The cover closes a servo's gear room and carries the servo on its frame. Datum: base centre, x lengthways, z up, in mm.

- Case below: 40.3 x 20.0, rim at z 26.3, with lips 1 high inside 38 x 17.7. Four 2 mm thread-forming screws at (±17.8, ±7.6) rise to z 31.25.
- Frame: face at z 26.3; screws in 4.2 grommets, 9.2 apart across, 47.7 to 49.5 along.
- x -10.1: bearing 10 x 2.5 from z 35.6, held by its outer ring, 220 N with the lug on its stop. A 5.9 spline passes; horns need z 39.2 upward clear.
- Bushes topping at z 36.9: 5 x 2.2 at x 1, 230 N; 4 x 1.3 at x 10.3, 80 N.
- Wheels: 17.3 to z 31.7 at x -10.1; 15.4 to z 35.2 at x 1, dished 8.6 wide and 0.85 deep; 15.6 to z 27.5 at x 10.3, its hub 10.4 to z 31.7.
- Output lug, 3 wide, radius 7.2, z 31.7 to 34.7, pointing to -x: stop it at ±92° against 2.26 N m.
- Label 10.8 x 16.2 on top.

The stall torque decides the inside. At a mean lever of 6.1 mm the lug pushes with 370 N on 1.84 x 2.6 mm, or 77 MPa. So each stop is a solid post that widens toward the wall, in PA6-GF30.

The three shaft seats hang from the roof, and a rib along the centre ties them together against the teeth's push. The bearing's seat is 0.02 mm small for a light press, and relieved over the inner ring. The middle bush's boss, 7.6 mm across, reaches down into the wheel's dish.

The ears are 2.6 mm thick, each with a sloping rib. Their holes are 5.1 x 4.2 mm, and that length takes up the range of screw spacings. The mould parts on the ears' underside, and one core forms the gear room, the seats and the 1.7 mm screw pilots. The stepped boss ends at z 39.2, just where the horn begins.

The part in FreeCAD (millimetres):

```python
"""Top cover."""

import math
import FreeCAD as App
import Part
from FreeCAD import Vector

SIDES = (1, -1)
OUTPUT_X = -10.1
MIDDLE_X = OUTPUT_X + 11.1  # under the small bump of the cover
MOTOR_X = MIDDLE_X + 9.3  # at the centre of the cover's arc
TRAVEL = 92  # each way to the stops; the controller turns 60 for 500 us off neutral, and 90 at most
LENGTH, WIDTH, HEIGHT = 40.5, 20.2, 38
CORNER_R = 0.4
UPPER_SEAM = 26.3
DRAFT, STEP_DRAFT = 0.5, 1  # degrees, on deep walls and on low steps
WALL = 1.2
ROOM_CORNER_R = 0.6
INSIDE_R = 0.4
SCREW_X, SCREW_Y = 17.8, 7.6
SCREW_PILOT = 1.7
SCREW_BOSS_R = 1.9
CORNERS = [(i * SCREW_X, j * SCREW_Y) for i in SIDES for j in SIDES]
LEAD_IN = 0.3
SHOULDER, SHOULDER_CHAMFER, SOFT_EDGE_R = 35.5, 0.25, 0.15
EAR_SPAN, EAR_THICKNESS, EAR_CORNER_R = 56, 2.6, 2
MOUNT_PITCH, MOUNT_HOLE, MOUNT_SLOT = (48.6, 9.2), (5.1, 4.2), 2.5  # standard-size servo mount, for rubber grommets; the oblong holes take 47.7 to 49.5
RIB_LENGTH, RIB_HEIGHT, RIB_WIDTH = 6.6, 1.8, 0.9
PAD_TOP, PAD_WIDTH, PAD_END, PAD_BLEND = 37.7, 17.6, 14.7, 2
DRUM_D, DRUM_EDGE_R = 19.8, 0.3
BOSS_STEPS = ((13, 38.9), (11.3, 39.2))  # diameter and top of each
BOSS_TOP = BOSS_STEPS[-1][1]
FRAME_START, BUMP_R, BUMP_BLEND, RECESS_R = 1.6, 2.3, 0.4, 0.6
ARC_R, ARC_TOP = 6.4, 37.2
LABEL_X = 7.8
LABEL_Z = 37.8
LABEL_SIZE = (10.8, 16.2)
LABEL_GAP = 0.25
ROOF, GEAR_ROOM_WIDTH, SHAFT_HOLE = PAD_TOP - WALL, 15.9, 6.3
POST_INNER_R, POST_TOE, POST_HEEL = 5.2, 2.6, 6.6  # the two stops widen from toe to heel at the wall
DECK_UNDER = 22.6


class Bush:
    """A knurled brass bush, and the boss that it is pressed into."""

    def __init__(self, d, length, boss_d):
        self.d = d
        self.length = length
        self.boss_d = boss_d


FIRST_FACE, SECOND_FACE, THIRD_FACE = 0.8, 1.3, 3.1
OUTPUT_FACE = 3.8
GEAR_GAP = 0.4
PROUD = 0.2  # of a pinion beyond its wheel: only the pinions' ends bear
LONG_BUSH, SHORT_BUSH = Bush(5, 2.2, 7.6), Bush(4, 1.3, 6.2)  # for the middle pin; for the second gear
BUSH_PRESS = 0.04
BUSH_PROUD = 0.1
FIRST_PINION_Z = DECK_UNDER + LONG_BUSH.length
FIRST_WHEEL_Z = FIRST_PINION_Z + PROUD
SECOND_WHEEL_Z = FIRST_WHEEL_Z + FIRST_FACE + GEAR_GAP
OUTPUT_Z = SECOND_WHEEL_Z + SECOND_FACE + GEAR_GAP  # here the third pinion stands on the first, too
THIRD_WHEEL_Z = OUTPUT_Z + OUTPUT_FACE + GEAR_GAP
UPPER_BEARING_Z = THIRD_WHEEL_Z + THIRD_FACE + GEAR_GAP
BUSHES_TOP = UPPER_BEARING_Z + SHORT_BUSH.length
STOP_WIDTH = 3
UPPER_BEARING_D, UPPER_BEARING_WIDTH = 10, 2.5
UPPER_BEARING_RELIEF_D = 8.8  # a shoulder outside this touches the outer ring only
BEARING_PRESS = 0.02
RING_RELIEF = 0.2


def edges_at(shape, z):
    return [e for e in shape.Edges if abs(e.CenterOfMass.z - z) < 0.01]


def rounded_rectangle(length, width, radius, z):
    """A wire at height z, centred on the Z axis."""
    x, y = length / 2 - radius, width / 2 - radius
    arcs = [Part.makeCircle(radius, Vector(i, j, z), Vector(0, 0, 1), a, a + 90)
            for i, j, a in ((x, y, 0), (-x, y, 90), (-x, -y, 180), (x, -y, 270))]
    lines = [Part.makeLine(a.Vertexes[-1].Point, b.Vertexes[0].Point) for a, b in zip(arcs, arcs[1:] + arcs[:1])]
    return Part.Wire([edge for pair in zip(arcs, lines) for edge in pair])


def drafted_block(length, width, radius, z, height):
    """A block with round corners that narrows from z on, up or down."""
    inset = abs(height) * math.tan(math.radians(DRAFT))
    return Part.makeLoft([rounded_rectangle(length, width, radius, z),
                          rounded_rectangle(length - 2 * inset, width - 2 * inset, radius - inset, z + height)], True, True)


def slot(length, width):
    """A face with round ends along X, centred on the origin."""
    r, x = width / 2, (length - width) / 2
    a, b, c, d = Vector(-x, -r, 0), Vector(x, -r, 0), Vector(x, r, 0), Vector(-x, r, 0)
    return Part.Face(Part.Wire([
        Part.LineSegment(a, b).toShape(),
        Part.Arc(b, Vector(x + r, 0, 0), c).toShape(),
        Part.LineSegment(c, d).toShape(),
        Part.Arc(d, Vector(-x - r, 0, 0), a).toShape(),
    ]))


def inset_corners(points, distance):
    """The corners of a counterclockwise polygon with its sides moved in."""
    normals = [Vector(a.y - b.y, b.x - a.x, 0).normalize() for a, b in zip(points, points[1:] + points[:1])]
    return [p + (m + n) * (distance / (1 + m.dot(n))) for p, m, n in zip(points, normals[-1:] + normals[:-1], normals)]


def flat_sided(upper, lower):
    """A solid with flat sides between two polygons, given by their corners."""
    outlines = [upper, lower]
    for i in range(len(upper)):
        outlines.append([upper[i - 1], upper[i], lower[i], lower[i - 1]])
    return Part.makeSolid(Part.makeShell([Part.Face(Part.makePolygon(o + o[:1])) for o in outlines]))


ear_top = UPPER_SEAM + EAR_THICKNESS
ceiling = SHOULDER - WALL
seat_top = UPPER_BEARING_Z + UPPER_BEARING_WIDTH

# Mounting ears, flush with the sides, each with two oblong holes that open to its end
cover = drafted_block(EAR_SPAN, WIDTH, EAR_CORNER_R, UPPER_SEAM, EAR_THICKNESS)
cover = cover.makeFillet(SOFT_EDGE_R, edges_at(cover, ear_top))
holes = []
for i in SIDES:
    for j in SIDES:
        y = j * MOUNT_PITCH[1] / 2
        hole = slot(*MOUNT_HOLE).extrude(Vector(0, 0, EAR_THICKNESS))
        holes.append(hole.translated(Vector(i * MOUNT_PITCH[0] / 2, y, UPPER_SEAM)))
        opening = EAR_SPAN - MOUNT_PITCH[0]
        holes.append(Part.makeBox(opening, MOUNT_SLOT, EAR_THICKNESS,
                                  Vector(i * EAR_SPAN / 2 - opening / 2, y - MOUNT_SLOT / 2, UPPER_SEAM)))
cover = cover.cut(holes).removeSplitter()

# A rib with a round crown on each ear
rib_depth = RIB_HEIGHT + RIB_WIDTH / 2 + 0.1
rib = slot(rib_depth, RIB_WIDTH)
rib.rotate(Vector(0, 0, 0), Vector(0, 1, 0), 90)
rib.translate(Vector(LENGTH / 2 - 0.2, 0, ear_top + RIB_HEIGHT - rib_depth / 2))
rib = rib.extrude(Vector(RIB_LENGTH, 0, -RIB_HEIGHT).normalize() * (math.hypot(RIB_LENGTH, RIB_HEIGHT) + 0.2))
cover = cover.fuse([rib, rib.mirror(Vector(0, 0, 0), Vector(1, 0, 0))]).removeSplitter()

# Body
body = drafted_block(LENGTH, WIDTH, CORNER_R, UPPER_SEAM, SHOULDER - UPPER_SEAM)
body = body.makeChamfer(SHOULDER_CHAMFER, edges_at(body, SHOULDER))
cover = cover.fuse(body).removeSplitter()

# Drum over the output gear, run out into the pad
pad_start = SHOULDER - WALL / 2
pad = Part.makeCylinder(DRUM_D / 2, PAD_TOP - pad_start, Vector(OUTPUT_X, 0, pad_start))
pad = pad.fuse(Part.makeBox(PAD_END - OUTPUT_X, PAD_WIDTH, PAD_TOP - pad_start,
                            Vector(OUTPUT_X, -PAD_WIDTH / 2, pad_start))).removeSplitter()
pad = pad.makeFillet(PAD_BLEND, [e for e in pad.Edges if OUTPUT_X + 1 < e.CenterOfMass.x < 0])
pad = pad.makeFillet(DRUM_EDGE_R, edges_at(pad, PAD_TOP))
cover = cover.fuse(pad).removeSplitter()
arc = Part.makeCylinder(ARC_R, ARC_TOP - SHOULDER, Vector(MOTOR_X, 0, SHOULDER))
arc = arc.makeFillet(SOFT_EDGE_R, edges_at(arc, ARC_TOP))
cover = cover.fuse(arc).removeSplitter()

# Label frame, with the bump over the middle pin
frame = Part.makeBox(PAD_END - FRAME_START, PAD_WIDTH, HEIGHT - SHOULDER, Vector(FRAME_START, -PAD_WIDTH / 2, SHOULDER))
frame = frame.fuse(Part.makeCylinder(BUMP_R, HEIGHT - SHOULDER, Vector(MIDDLE_X, 0, SHOULDER))).removeSplitter()
frame = frame.makeFillet(BUMP_BLEND, [e for e in frame.Edges
                                      if MIDDLE_X < e.CenterOfMass.x < FRAME_START + 0.1 and abs(e.CenterOfMass.y) < BUMP_R])
frame = frame.makeFillet(SOFT_EDGE_R, edges_at(frame, HEIGHT))
cover = cover.fuse(frame).removeSplitter()
recess = Part.Face(rounded_rectangle(*(v + 2 * LABEL_GAP for v in LABEL_SIZE), RECESS_R, LABEL_Z))
recess = recess.extrude(Vector(0, 0, HEIGHT - LABEL_Z))
cover = cover.cut(recess.translated(Vector(LABEL_X, 0, 0)))

# Stepped boss round the output
for diameter, top in BOSS_STEPS:
    height = top - PAD_TOP
    boss = Part.makeCone(diameter / 2, diameter / 2 - height * math.tan(math.radians(STEP_DRAFT)), height,
                         Vector(OUTPUT_X, 0, PAD_TOP))
    boss = boss.makeFillet(SOFT_EDGE_R, edges_at(boss, top))
    cover = cover.fuse(boss).removeSplitter()

# Gear room
room = drafted_block(LENGTH - 2 * WALL, WIDTH - 2 * WALL, ROOM_CORNER_R, UPPER_SEAM, ceiling - UPPER_SEAM)
room = room.makeFillet(INSIDE_R, edges_at(room, ceiling))
cover = cover.cut(room)
room_start = ceiling - INSIDE_R
upper_room = Part.Face(rounded_rectangle(PAD_END - WALL - OUTPUT_X, GEAR_ROOM_WIDTH, ROOM_CORNER_R, room_start))
upper_room = upper_room.extrude(Vector(0, 0, ROOF - room_start))
upper_room.translate(Vector((OUTPUT_X + PAD_END - WALL) / 2, 0, 0))
upper_room = upper_room.fuse(Part.makeCylinder(DRUM_D / 2 - WALL, ROOF - room_start,
                                               Vector(OUTPUT_X, 0, room_start))).removeSplitter()
cover = cover.cut(upper_room).removeSplitter()
cover = cover.makeFillet(INSIDE_R, edges_at(cover, ROOF))
cover = cover.cut(Part.makeCylinder(ARC_R - WALL, ARC_TOP - SHOULDER, Vector(MOTOR_X, 0, ceiling)))

# Screw bosses, run out to the walls
boss_r = SCREW_BOSS_R + 0.05
reach_x, reach_y = SCREW_X + SCREW_BOSS_R, SCREW_Y + SCREW_BOSS_R
reach = Part.makeBox(2 * reach_x, 2 * reach_y, ceiling - UPPER_SEAM, Vector(-reach_x, -reach_y, UPPER_SEAM))
block = drafted_block(WIDTH, WIDTH, boss_r, ceiling, UPPER_SEAM - ceiling)
shift = WIDTH / 2 - boss_r
blocks = [block.translated(Vector(i * (SCREW_X + shift), j * (SCREW_Y + shift), 0)).common(reach) for i in SIDES for j in SIDES]
cover = cover.fuse(blocks).removeSplitter()
for x, y in CORNERS:
    base = Vector(x, y, UPPER_SEAM)
    cover = cover.cut(Part.makeCylinder(SCREW_PILOT / 2, ceiling - UPPER_SEAM - 0.3, base))
    cover = cover.cut(Part.makeCone(SCREW_PILOT / 2 + 0.2, SCREW_PILOT / 2, LEAD_IN, base))

# Buttressed posts that the output gear's lug meets, solid to bear the stall torque
face, wall_r = 0.02 - STOP_WIDTH / 2, (WIDTH - WALL) / 2
profile = [Vector(POST_INNER_R, face, 0), Vector(POST_INNER_R, face - POST_TOE, 0),
           Vector(GEAR_ROOM_WIDTH / 2 + LEAD_IN, face - POST_HEEL, 0),
           Vector(wall_r, face - POST_HEEL, 0), Vector(wall_r, face, 0)]
turn = App.Rotation(Vector(0, 0, 1), 180 - TRAVEL)
post_y = PAD_WIDTH / 2 - 0.15  # the posts end here above the shoulder, within the pad's wall
for j in SIDES:
    ends = []
    for z in (ROOF + 0.3, OUTPUT_Z + OUTPUT_FACE + GEAR_GAP):  # rooted in the roof
        corners = [turn.multVec(p) for p in inset_corners(profile, (ROOF - z) * math.tan(math.radians(DRAFT)))]
        ends.append([Vector(OUTPUT_X + p.x, j * p.y, z) for p in corners])
    post = flat_sided(*ends)
    post = post.cut(Part.makeBox(-OUTPUT_X, WALL, 2 * WALL, Vector(OUTPUT_X, j * (post_y + WALL / 2) - WALL / 2, pad_start)))
    cover = cover.fuse(post).removeSplitter()

# A rib that ties the three seats together against the teeth's push
tie_height = ROOF - UPPER_BEARING_Z - 2 * BUSH_PROUD
tie = Part.makeBox(MOTOR_X - OUTPUT_X, WALL, tie_height, Vector(OUTPUT_X, -WALL / 2, ROOF - tie_height))
cover = cover.fuse(tie).removeSplitter()

# Seat of the upper bearing, relieved over its inner ring
base = Vector(OUTPUT_X, 0, UPPER_BEARING_Z)
cover = cover.fuse(Part.makeCylinder(UPPER_BEARING_D / 2 + WALL, ROOF - UPPER_BEARING_Z, base)).removeSplitter()
cover = cover.cut(Part.makeCylinder((UPPER_BEARING_D - BEARING_PRESS) / 2, UPPER_BEARING_WIDTH, base))
cover = cover.cut(Part.makeCone(UPPER_BEARING_D / 2 + 0.15, UPPER_BEARING_D / 2 - 0.15, 2 * LEAD_IN, base))
base = Vector(OUTPUT_X, 0, seat_top)
cover = cover.cut(Part.makeCylinder(UPPER_BEARING_RELIEF_D / 2, RING_RELIEF, base))
cover = cover.cut(Part.makeCylinder(SHAFT_HOLE / 2, BOSS_TOP - seat_top, base))

# Bosses of the two bushes; the middle one reaches down into the third wheel's dish
for x, size in ((MIDDLE_X, LONG_BUSH), (MOTOR_X, SHORT_BUSH)):
    mouth = BUSHES_TOP - size.length + BUSH_PROUD
    base = Vector(x, 0, mouth)
    r = (size.d - BUSH_PRESS) / 2
    cover = cover.fuse(Part.makeCylinder(size.boss_d / 2, ROOF - mouth, base)).removeSplitter()
    cover = cover.cut(Part.makeCylinder(r, size.length - BUSH_PROUD, base))
    cover = cover.cut(Part.makeCone(r + 0.15, r, LEAD_IN, base))

result = cover.removeSplitter()
Part.show(result)
```
